- Closes one end of a gantry bridge and keeps its two long beams parallel.
- Datum: middle of the bridge's end, at the beams' underside. x points outward along the bridge, y across.
- Long beams: hollow, 200 wide, 350 high, 6 wall, centre lines at y = ±450. Their ends may be cut to suit this joint.
- The corner must be flush outside, and leave no tube end open to wood dust.
- A 20 mm seat plate lies under the corner and is welded to all three members.
- At one end, a 15 mm drive plate is welded upright to the inner face, 300 high. It stands on the seat plate, which juts 170 mm inward there, and is welded to that too. It pulls inward with 6 kN, on a line 210 mm above the datum and 52.5 mm to the side of the plate's middle.
- Each long beam brings up to 0.39 kNm of twist.
- Indoors, painted with the bridge. 24 a year.

The corner has to be closed and flush, and that settles the shape. A square-cut member between the beams would leave their ends open and need two caps. I cut the member at 45° at both ends: 1,100 long outside, 700 inside. The mitre only closes if the sections match, so this is the same 200 x 350 x 6 box.

The beam as a whole is far stronger than it need be: the twist of 0.39 kNm bends a section of 610 cm³ with under 1 MPa. The wall at the drive plate has less to spare. If it held the plate alone, the 6 kN over 300 mm of weld would be 20 N/mm, and 44 at the top, as the pull is 60 mm above the weld's middle. The lever of 52.5 mm adds 315 Nm. That puts up to 70 N/mm more on the fillets, 15 mm apart, and bends the 6 mm wall with up to 88 MPa, on top of what the straight pull does to it. So I don't count on the wall: the drive plate's 170 mm of weld on the seat plate can take the whole pull. Tipping by 1.26 kNm, the lever and the shear together put up to 136 N/mm on each of its two fillets, 34 MPa in a 4 mm throat. The wall steadies the plate, and stays at 6 mm: alone, a 3 mm wall would see 350 MPa from the lever and yield.

S235 hollow section welds without preheating and comes from the same stock as the long beams. Two mitre cuts on the saw make the whole part. It has no holes.

The part in build123d (millimetres):

```python
"""End beam. The origin is the middle of its section, 175 above the brief's datum and 100 inside the bridge's end."""

from collections import namedtuple
from functools import cache
from itertools import pairwise
from build123d import *

Section = namedtuple("Section", "w h wall")  # a hollow section; its corner radius is twice the wall
BRIDGE_D = 1100
BEAM = Section(200, 350, 6)
BEAM_Y = (BRIDGE_D - BEAM.w) / 2
ALONG = {"x": Plane.YZ, "y": Plane.XZ, "z": Plane.XY}
CUT = Mode.SUBTRACT


def hollow(section, axis, at=0):
    """Sketch of a hollow section across an axis; h is upright where the axis is level."""
    with BuildSketch(ALONG[axis].offset(at)) as sketch:
        RectangleRounded(section.w, section.h, 2 * section.wall)
        RectangleRounded(section.w - 2 * section.wall, section.h - 2 * section.wall, section.wall, mode=CUT)
    return sketch.sketch


def outline(points, plane=Plane.XY, radius=0):
    """Sketch of a polygon, with its corners rounded if a radius is given."""
    area = sum(a[0] * b[1] - a[1] * b[0] for a, b in pairwise([*points, points[0]]))
    with BuildSketch(plane) as sketch:
        Polygon(*(points if area > 0 else points[::-1]), align=None)
        if radius:
            fillet(sketch.vertices(), radius)
    return sketch.sketch


def mitres(length, section, axis):
    """Plan of a frame member between two mitres: its short side faces the frame's middle, toward minus."""
    corners = [(s * (length / 2 + k * section.w / 2), k * section.w / 2) for s, k in ((-1, -1), (1, -1), (1, 1), (-1, 1))]
    return outline([c if axis == "x" else c[::-1] for c in corners])


@cache
def make_end_beam():
    with BuildPart() as beam:
        extrude(hollow(BEAM, "y"), BRIDGE_D / 2, both=True)
        extrude(mitres(2 * BEAM_Y, BEAM, "y"), BEAM.h, both=True, mode=Mode.INTERSECT)
    return beam.part


result = make_end_beam()
```
